This hub holds the two blades of a toy drone's rotor and rocks up to 11° about an axis along the blades, which steers their pitch. It hangs on a mast sleeve of up to 4.32 mm diameter, by 1 mm pins in bosses 6.6 mm long. From the mast's centre, the blades pivot 10.5 mm out on either side; their roots are 1.3 mm thick with a 2.8 mm radius, and must swing freely. Each turns on a shoulder screw: shoulder 2 mm across and 2.7 mm long, thread 1.4 x 3 mm. A control link with a socket for a 2.4 mm ball acts 7.3 mm from the mast, 24° from square to the blades, on one side for clockwise rotors and mirrored for the others. Each blade pulls 4.5 N. There are two rotors in a drone, so 100,000 are made a year.

Low friction at the pivots and small, tough forks call for acetal, injection moulded. The hub is a bar 26.8 mm long and 3.9 mm high, with a window for the mast in the middle and a fork at each end.

The window is 6.84 mm along the pins, which leaves 0.12 mm at each end of the boss, and 6 mm across, so the hub clears the sleeve at 11°.

Each fork has a slot of 1.5 mm for the 1.3 mm blade root. The upper cheek has a 2.2 mm hole for the screw's shoulder, which comes to rest on the lower cheek. The screw can thus be tightened fully without pinching the blade. A boss under the lower cheek gives the thread 3.1 mm of material.

There are two balls, one for each direction of rotation. One tool then makes the hubs for both rotors, and the unused ball weighs next to nothing.

CAD program (OpenSCAD, mm):

```openscad
// Rocking hub.

$fn = 96;
eps = 0.01;

DRAFT = 0.6;
PILOT = 1.1;
BOSS_D = 3.3;
PIN_D = 1;
PIN_PLAY = 0.15;
TRUNNION_BOSS_HALF = 3.3;
PIVOT_PLAY = 0.12;
SHOULDER_D = 2;
SHOULDER_PLAY = 0.2;
GRIP_H = 3.9;
GRIP_HALF = 2.9;
GRIP_RING = 4.3;
GRIP_WINDOW = 3;
FORK_GAP = 1.5;
FORK_ROOT = 5.4;
BLADE_PIVOT = 10.5;
NUT_H = 1.9;
BALL_R = 7.3;
BALL_D = 2.4;
NECK_D = 1.2;
LINK_TURN = 24;  // from square to the blades

function lean(height, draft = DRAFT) = abs(height) * tan(draft);

module rounded_rectangle(size, r) {
    offset(r = r)
        square([size[0] - 2 * r, size[1] - 2 * r], center = true);
}

// A boss or core pin along z that narrows from its root to its tip.
module post(d, root, tip, lead_in) {
    r = d / 2 - lean(tip - root);
    way = tip > root ? 1 : -1;
    rotate_extrude()
        polygon([
            [0, root - way * eps],
            [d / 2, root - way * eps],
            [d / 2, root],
            [r, tip - way * lead_in],
            [r - lead_in, tip],
            [0, tip]
        ]);
}

// A ball on a tapered neck, along +y.
module ball_stud(root) {
    rotate([-90, 0, 0]) {
        rotate_extrude()
            polygon([
                [0, root],
                [NECK_D / 2 + 0.4, root],
                [NECK_D / 2, BALL_R - BALL_D / 2 - 0.1],
                [NECK_D / 2, BALL_R],
                [0, BALL_R]
            ]);
        translate([0, 0, BALL_R])
            sphere(d = BALL_D);
    }
}

// The room for a blade's root; it opens outward, for the slide.
module fork_slot() {
    end = BLADE_PIVOT + GRIP_HALF + 1;
    root = FORK_GAP / 2 - lean(BLADE_PIVOT - FORK_ROOT);
    mouth = FORK_GAP / 2 + lean(end - BLADE_PIVOT);
    rotate([90, 0, 0])
        linear_extrude(height = 2 * GRIP_RING, center = true)
            polygon([[FORK_ROOT, -root], [end, -mouth], [end, mouth], [FORK_ROOT, root]]);
}

module rocking_hub() {
    screws = [BLADE_PIVOT, -BLADE_PIVOT];
    difference() {
        union() {
            linear_extrude(height = GRIP_H, center = true) {
                hull()
                    for (x = screws)
                        translate([x, 0])
                            circle(r = GRIP_HALF);
                rounded_rectangle([2 * FORK_ROOT - 0.6, 2 * GRIP_RING], 2.5);
            }
            for (x = screws)
                translate([x, 0, 0])
                    post(BOSS_D, -GRIP_H / 2, -GRIP_H / 2 - NUT_H, 0.3);
            for (turn = [LINK_TURN, 180 - LINK_TURN])  // a ball for either hand
                rotate([0, 0, turn])
                    ball_stud(GRIP_WINDOW + 0.7);
        }
        for (turn = [0, 180])
            rotate([0, 0, turn])
                fork_slot();
        linear_extrude(height = 2 * GRIP_H, center = true)
            rounded_rectangle([2 * (TRUNNION_BOSS_HALF + PIVOT_PLAY), 2 * GRIP_WINDOW], 1.2);
        rotate([0, 90, 0])
            cylinder(d = PIN_D + PIN_PLAY, h = 2 * FORK_ROOT + 1, center = true);
        for (x = screws)
            translate([x, 0, 0]) {
                cylinder(d = SHOULDER_D + SHOULDER_PLAY, h = GRIP_H);
                cylinder(d = PILOT, h = 2 * GRIP_H, center = true);
            }
    }
}

rocking_hub();
```
